Design the plate on the moving end of a guided air cylinder. Tools are bolted to its front, and a hire company changes them often.

From the centre of the front face, x across and z up:
- Tool side: four M4 screws at x ±10, z ±10; two 5 mm locating sleeves at x ±12.5, sunk 1.2 mm; two more M4 screws in the top edge at x ±20.5.
- Rod side: 9.97 mm guide rods at x ±20.5 and a 5.97 mm piston rod at the centre, all tapped M4, 7.5 mm deep, and ending in one plane. The piston rod's true position may be slightly off. The M4 × 10 screws have heads 7 mm across and 4 mm high, and are tightened to 2 N m.

Nothing may stand proud of the front except the sleeves. The machine bed lies 14 mm below the centre and the plate slides over it. Retracted, the plate stops 3 mm in front of the cylinder's body. Keep within 68 mm width and 15 mm thickness. The load is 28 N, 25 mm ahead of the plate; thrust is 113 N. Make 4,000 a year.

Frequent tool changes wear threads, so the plate is C45 steel, milled from flat bar, tumbled and zinc plated. It is heavier than aluminium, which the moving parts pay for at each stop.

At 26 mm high it clears the bed by 1 mm. The 10 mm thickness divides into a 4.4 mm counterbore, which sinks the 4 mm screw heads, a 1.5 mm rod seat and a 4.1 mm web between them. A 10 mm screw therefore enters each rod by 5.9 mm. At 2 N m a screw pulls with about 2,500 N, which is 104 MPa under its head. The piston rod's end presses harder: 5.57 mm across inside its chamfer, it bears round the 4.3 mm hole with about 254 MPa, still below the 340 MPa yield of C45.

The guide rods locate in 10 mm seats. The centre seat is 6.5 mm, so the piston rod can settle off centre before it is clamped, and doesn't force the guides. The M4 screw in its 4.3 mm hole allows 0.15 mm of this.

The sleeve seats are 5 mm over a 4.5 mm pilot; the ledge between them sets the sleeve's depth. The tool threads go right through, so a tool's screws must enter by no more than 10 mm: longer ones can strike the cylinder's body when the plate retracts. Two more M4 threads lie in the top edge.

The model, in FreeCAD:

```python
"""Yoke plate."""

import math

import FreeCAD as App
import Part
from FreeCAD import Vector

PITCH = {3: 0.5, 4: 0.7, 5: 0.8}
TAP_DRILL = {3: 2.5, 4: 3.3, 5: 4.2}
RUN_OUT = 1.6  # pitches of plain hole under a blind thread
DRILL_POINT = 140
EDGE = 0.2
LEAD_IN = 0.3
CORNER = 1
GUIDE_PITCH = 41
GUIDE_D = 10
SMALL_SEAT_D = 5
SMALL_SEAT_L = 1.2
YOKE_W = 58
YOKE_H = 26
YOKE_T = 10
TOOL_SQUARE = 20
TOOL_THREAD = 4
TOOL_SEAT_PITCH = 25  # 5 H7, for ZBH-5 sleeves
TOOL_SEAT_PILOT_D = 4.5  # leaves a ledge, on which a sleeve stands half proud
EDGE_THREAD_L = 6
SCREW_CBORE_D = 8
SCREW_CBORE_L = 4.4
SCREW_CLEAR_D = 4.3
ROD_SEAT_L = 1.5
ROD_SEAT_D = 6.5  # lets the piston rod find its own centre
YOKE_FRONT = App.Placement(Vector(0, 0, 0), App.Rotation(Vector(1, 0, 0), 90))
YOKE_BACK = App.Placement(Vector(0, YOKE_T, 0), App.Rotation(Vector(1, 0, 0), -90))
YOKE_TOP = App.Placement(Vector(0, YOKE_T / 2, YOKE_H / 2), App.Rotation())
SIDES = (-1, 1)
CENTRE = [(0, 0)]
GUIDES = [(s * GUIDE_PITCH / 2, 0) for s in SIDES]
RODS = sorted(GUIDES + CENTRE)
TOOL_THREADS = [(s * TOOL_SQUARE / 2, s * t * TOOL_SQUARE / 2) for t in SIDES for s in SIDES]
TOOL_SEATS = [(s * TOOL_SEAT_PITCH / 2, 0) for s in SIDES]


def point_length(d):
    return d / 2 / math.tan(math.radians(DRILL_POINT / 2))


def core_depth(size, depth):
    return round(depth + RUN_OUT * PITCH[size], 1)


def lead_in(d, width):
    """Chamfers the mouth of a hole of diameter d."""
    return Part.makeCone(d / 2, d / 2 + width, width, Vector(0, 0, -width))


def flat_hole(d, depth, mouth=0):
    hole = Part.makeCylinder(d / 2, depth, Vector(0, 0, -depth))
    if mouth:
        hole = hole.fuse(lead_in(d, mouth))
    return hole


def drilled_hole(d, depth):
    length = point_length(d)
    point = Part.makeCone(0, d / 2, length, Vector(0, 0, -depth - length))
    return flat_hole(d, depth).fuse(point)


def tapped_hole(size, depth):
    core = drilled_hole(TAP_DRILL[size], core_depth(size, depth))
    return core.fuse(flat_hole(size, depth))


def place(hole, plane, points):
    """Copies of a hole, sunk into a plane at each of the points."""
    return [
        hole.transformed((plane * App.Placement(Vector(x, y, 0), App.Rotation())).toMatrix())
        for x, y in points
    ]


x, z = YOKE_W / 2, YOKE_H / 2
outline = Part.makePolygon([
    Vector(-x + CORNER, 0, -z),
    Vector(x - CORNER, 0, -z),
    Vector(x, 0, -z + CORNER),
    Vector(x, 0, z - CORNER),
    Vector(x - CORNER, 0, z),
    Vector(-x + CORNER, 0, z),
    Vector(-x, 0, z - CORNER),
    Vector(-x, 0, -z + CORNER),
    Vector(-x + CORNER, 0, -z),
])
yoke = Part.Face(outline).extrude(Vector(0, YOKE_T, 0))
yoke = yoke.makeChamfer(EDGE, [e for e in yoke.Edges if e.BoundBox.YLength < 0.01])

# Rod screws and rod seats
screw_hole = flat_hole(SCREW_CLEAR_D, YOKE_T).fuse(flat_hole(SCREW_CBORE_D, SCREW_CBORE_L))
holes = place(screw_hole, YOKE_FRONT, RODS)
holes += place(flat_hole(ROD_SEAT_D, ROD_SEAT_L, LEAD_IN), YOKE_BACK, CENTRE)
holes += place(flat_hole(GUIDE_D, ROD_SEAT_L, LEAD_IN), YOKE_BACK, GUIDES)

# Tool fixings
holes += place(flat_hole(TOOL_THREAD, YOKE_T), YOKE_FRONT, TOOL_THREADS)
tool_seat = drilled_hole(TOOL_SEAT_PILOT_D, SMALL_SEAT_L).fuse(
    flat_hole(SMALL_SEAT_D, SMALL_SEAT_L, EDGE)
)
holes += place(tool_seat, YOKE_FRONT, TOOL_SEATS)
holes += place(tapped_hole(TOOL_THREAD, EDGE_THREAD_L), YOKE_TOP, GUIDES)

result = yoke.cut(holes).removeSplitter()
Part.show(result)
```
